Under a toy robot a small turret with two driven wheels swings endlessly about an upright axis, and this part is its lower shell, which closes it and keeps the axle in when the robot is lifted. With the floor under that axis as datum, the 2 mm axle lies 11 mm up and runs across; its wheels have 22 mm tyres, and their rims fill the space from 8.3 to 13.5 mm either side of the middle. Between them the axle carries a 14 mm gear, whose hub runs from the middle to 6.6 mm on one side. The upper shell meets this one 22.6 mm up with a 36.3 mm spigot 1 mm deep and offers screw bosses 12 mm ahead of and behind the axis, which end 13 mm up and take 2.6 x 8 mm tapping screws. Its two ribs, 7.3 mm either side of the middle, end at the axle's height and hold the upper half of the axle's bearing. The turret turns in a 40.6 mm hole in the robot's base, and floor loads of up to 45 N pass from the axle into the upper shell. Smooth indoor floors; 100,000 a year.

The upper shell carries the floor load, so this one only has to hold the axle from below, keep fingers out and clear the floor. A thin ABS cup does that, injection moulded with a 1.3 mm wall.

It is 39 mm across, with about 0.7 mm to the hole round it, and steps in to 37.6 mm near the foot. The bottom is 2 mm above the floor, which is enough on smooth floors and leaves little of the tyres in reach.

Two openings, 5.8 x 17.6 mm, let the wheels through. They are set slightly inward of the tyres' middle to clear the wheels' inner flanges.

Two ribs, 7.3 mm either side of the middle, hold the lower half of a 2.1 mm bearing for the axle; the parting runs through it, so the axle is simply laid in. Two tubes rise to the upper shell's bosses and take the screws from below, with their heads sunk well clear of the floor.

CAD program (CadQuery, mm):

```python
"""Turret drum."""

import math
import cadquery as cq

WALL = 1.6
DRAFT = 0.6
SCREW = (2.6, 8)
WELL_D = 5.6
WELL_TUBE_D = 7.6
TURRET_D = 39
TURRET_FOOT_D = 37.6
TURRET_Z = 2
TURRET_STEP_Z = 6.4
COVER_Z = 22.6
DRUM_WALL = 1.3
TURRET_SCREW_Y = 12
TYRE_D = 22
TYRE_W = 4
WHEEL_X = 8.15
AXLE_RIB_X = 7.3
RUNNING_D = 2.1


def tan(degrees):
    return math.tan(math.radians(degrees))


def spun(profile):
    """A turned piece about Z, from (radius, height)."""
    return cq.Workplane("XZ").polyline(profile).close().revolve(360, (0, 0), (0, 1))


AXLE_Z = TYRE_D / 2
SCREW_Z = AXLE_Z + 0.4
TYRE_AT = 1.2


def well_tube(end):
    r, top = WELL_TUBE_D / 2, SCREW_Z + WALL
    return spun([(0, top), (r, top), (r + (top - end) * tan(DRAFT), end), (0, end)])


def well(length=80, d=WELL_D):
    """A sunk seat for a screw's head."""
    r = SCREW[0] / 2 + 0.15
    return spun([
        (0, SCREW_Z + WALL),
        (r, SCREW_Z + WALL),
        (r, SCREW_Z),
        (d / 2, SCREW_Z),
        (d / 2 + length * tan(DRAFT), SCREW_Z - length),
        (0, SCREW_Z - length),
    ])


def axle_rib(root):
    height = AXLE_Z - root
    spread = 2 * height * tan(DRAFT)
    return (
        cq.Workplane("XY", origin=(0, 0, root))
        .rect(1.1 + spread, 7 + spread)
        .workplane(offset=height)
        .rect(1.1, 7)
        .loft(ruled=True)
    )


def drum_body(wall=0):
    foot, r, low = TURRET_FOOT_D / 2 - wall, TURRET_D / 2 - wall, TURRET_Z + wall
    round_r = max(1.8 - wall, 0.4)
    return (
        cq.Workplane("XZ")
        .moveTo(0, low)
        .lineTo(foot - round_r - 0.1, low)
        .threePointArc((foot - 0.1 - 0.3 * round_r, low + 0.3 * round_r), (foot - 0.1, low + round_r))
        .lineTo(foot, TURRET_STEP_Z + wall)
        .lineTo(r - 0.1, TURRET_STEP_Z + wall + 0.2)
        .lineTo(r + 0.1, COVER_Z)
        .lineTo(0, COVER_Z)
        .close()
        .revolve(360, (0, 0), (0, 1))
    )


drum = drum_body().cut(drum_body(DRUM_WALL))

for x in (AXLE_RIB_X, -AXLE_RIB_X):
    drum = drum.union(axle_rib(TURRET_Z + 1).translate((x, 0, 0)))
for y in (TURRET_SCREW_Y, -TURRET_SCREW_Y):
    drum = drum.union(well_tube(TURRET_Z + 1).translate((0, y, 0)))

axle = cq.Workplane("YZ", origin=(0, 0, AXLE_Z)).circle(RUNNING_D / 2).extrude(10, both=True)
drum = drum.cut(axle)
for y in (TURRET_SCREW_Y, -TURRET_SCREW_Y):
    drum = drum.cut(well(12).translate((0, y, 0)))

tyre_x = WHEEL_X + TYRE_AT + TYRE_W / 2 - 0.3
tyre_slots = (
    cq.Workplane("XY", origin=(0, 0, TURRET_Z))
    .pushPoints([(tyre_x, 0), (-tyre_x, 0)])
    .rect(TYRE_W + 1.8, 0.8 * TYRE_D)
    .extrude(DRUM_WALL)
    .edges("|Z")
    .fillet(1)
)
drum = drum.cut(tyre_slots)

result = drum
```
